Background: the removable cover of a tracked firefighting robot needs its nose and deck. Sizes in mm from centreline, wheelbase middle and floor, front −y.

- Joined for good to two 3 mm steel cover sides, inner faces 288 apart.
- Rests on two hull supports at z = 216, held by M4 screws at (±93, −198). These share the monitor's push of up to 800 N.
- A 53 mm riser passes at (0, −232) under a 68 mm rubber washer; a flange starts at z = 224.
- The hull's bow stands at y = −361. Its rear wall, outer face y = 232, seals against the deck's underside.
- Two round sprayer bosses, 44 mm across, stand above the deck on the water pipe's tubes at (±108, −66). The cover drops over them.
- A 240 x 178 electronics tray, centred at y = 45, lifts out through the deck. A lid closes over it on a 9 mm foam band, inner edge 270 x 307, centred at y = 60.5, with M5 screws at (±22, −114) and (±80, 242).
- Rain, spray and knocks.

One folded sheet keeps water out better than a nose and a deck with a joint between them. I use 2 mm S235, laser-cut, with two bends. It welds to the steel sides, and four tabs along each edge locate it.

The deck lies at z = 218, so its underside meets the supports at 216. From y = −292 the nose slopes down at 34° and ends in a short upright skirt at y = −365.

The window is 266 x 303 with 8 mm corners. The tray passes through it, the sprayer bosses clear its sides and front edge by 3 mm, and 11 mm of deck remains on each side under the foam.

The rear lid screws lie behind the hull's wall, so two ears reach out from the deck's tail for them. Lid screws get pressed-in nuts, because 2 mm is too thin for an M5 thread.

If the two deck screws took all 800 N, the sheet would bear 400 / (4 × 2) = 50 MPa. Their 4.5 mm holes are drilled after welding, marked from the hull, so that welding distortion doesn't matter.

CAD program (build123d, mm):

```python
"""Front hood. Nose and deck; the deck runs on round its window to the tail."""

from math import acos, atan2, cos, pi, sin, tan
from build123d import *

SIDES = (1, -1)  # left, right
CLEAR = {3: 3.4, 4: 4.5, 5: 5.5, 6: 6.6, 8: 9}
THIN, THICK = 2, 3  # the usual sheet thicknesses
BEND_R = 3
HULL_IN = 139
HULL_OUT = HULL_IN + THICK
CLINCH_HOLE = {4: 5.4, 5: 6.4}
COVER_PLAY = 2
TAB_L = 20
DECK_TAB_Y = (-232, -140, 40, 205)
COVER_IN = HULL_OUT + COVER_PLAY
COVER_OUT = COVER_IN + THICK
SKIRT_Z = 134
DECK_Z = 218
NOSE_Y = -365
STEP_Y = -105
TAIL_Y = 235
WINDOW_HALF, WINDOW_Y, WINDOW_R = 133, (-91, 212), 8  # in the deck under the lid
LID_SCREWS, LID_EAR_W = [(s * x, y) for x, y in ((22, STEP_Y - 9), (80, TAIL_Y + 7)) for s in SIDES], 18
FRONT_PATH = [(LID_SCREWS[-1][1] + LID_EAR_W / 2, DECK_Z), (-292, DECK_Z), (NOSE_Y, 168), (NOSE_Y, SKIRT_Z)]
DECK_SCREWS = [(s * 93, -198) for s in SIDES]
PAN_Y = -232
RISER_HOLE = 56


def outline(corners):
    """A face from corners (u, v) or (u, v, radius)."""
    ends = []
    for before, corner, after in zip([corners[-1], *corners], corners, [*corners[1:], corners[0]]):
        at, r = Vector(*corner[:2]), corner[2] if len(corner) > 2 else 0
        back, ahead = (Vector(*before[:2]) - at).normalized(), (Vector(*after[:2]) - at).normalized()
        half = acos(max(-1, back.dot(ahead))) / 2
        ends.append((at + back * r / tan(half), at + (back + ahead).normalized() * (r / sin(half) - r), at + ahead * r / tan(half)) if r else (at,))
    edges = []
    for here, there in zip(ends, [*ends[1:], ends[0]]):
        if len(here) == 3:
            edges.append(Edge.make_three_point_arc(*here))
        edges.append(Edge.make_line(here[-1], there[0]))
    face = Face(Wire(edges))
    return face if face.normal_at().Z > 0 else -face


def turns(path):
    """The angle of each bend of a folded strip, positive toward the metal's side."""
    ways = [atan2(b[1] - a[1], b[0] - a[0]) for a, b in zip(path, path[1:])]
    return [(b - a + pi) % (2 * pi) - pi for a, b in zip(ways, ways[1:])]


def strip_face(path, t, r, depth=0):
    """The corners, with their radii, of the face of a folded strip that lies depth (0 or t) to the left of its path."""
    ways = [atan2(b[1] - a[1], b[0] - a[0]) for a, b in zip(path, path[1:])]
    corners = []
    for (u, v), way, turn in zip(path, [ways[0], *ways], [0, *turns(path), 0]):
        reach, radius = depth / cos(turn / 2), (r + t - depth if turn > 0 else r + depth) if turn else 0
        corners.append((u - reach * sin(way + turn / 2), v + reach * cos(way + turn / 2), radius))
    return corners


def folded(path, t=THIN, r=BEND_R):
    """The section of a folded strip, in the YZ plane."""
    return Plane.YZ * outline(strip_face(path, t, r) + strip_face(path, t, r, t)[::-1])


def block(xs, ys, zs, mode=Mode.ADD):
    with Locations((min(xs), min(ys), min(zs))):
        Box(abs(xs[1] - xs[0]), abs(ys[1] - ys[0]), abs(zs[1] - zs[0]), align=Align.MIN, mode=mode)


def tabs(half, places, z0, z1):
    """Tabs that reach through a side plate, on both edges of a flat strip that is 2 x half wide."""
    for y in places:
        block((-half - THICK, half + THICK), (y - TAB_L / 2, y + TAB_L / 2), (z0, z1))


def deck_window(wider=0, mode=Mode.SUBTRACT):
    with Locations((0, sum(WINDOW_Y) / 2)):
        RectangleRounded(2 * (WINDOW_HALF + wider), WINDOW_Y[1] - WINDOW_Y[0] + 2 * wider, WINDOW_R + wider, mode=mode)


def lid_ears(screws, mode=Mode.ADD):
    """A round-ended ear for each screw, reaching out from under the lid."""
    for x, y in screws:
        with Locations((x, y - 5 if y > 0 else y + 5)):
            SlotCenterToCenter(10, LID_EAR_W - 0.2, rotation=90, mode=mode)


with BuildPart() as hood:
    extrude(folded(FRONT_PATH), COVER_IN, both=True)
    tabs(COVER_IN, DECK_TAB_Y, DECK_Z - THIN, DECK_Z)
    with BuildSketch(Plane.XY.offset(DECK_Z)):
        with Locations((0, TAIL_Y)):
            Rectangle(2 * COVER_OUT, 2 * LID_EAR_W, align=(Align.CENTER, Align.MIN))
        lid_ears(LID_SCREWS[2:], Mode.SUBTRACT)
        deck_window(mode=Mode.ADD)
        for d, spots in ((RISER_HOLE, [(0, PAN_Y)]), (CLEAR[4], DECK_SCREWS), (CLINCH_HOLE[5], LID_SCREWS)):
            with Locations(*spots):
                Circle(d / 2)
    extrude(amount=-THIN, mode=Mode.SUBTRACT)

result = hood.part
```
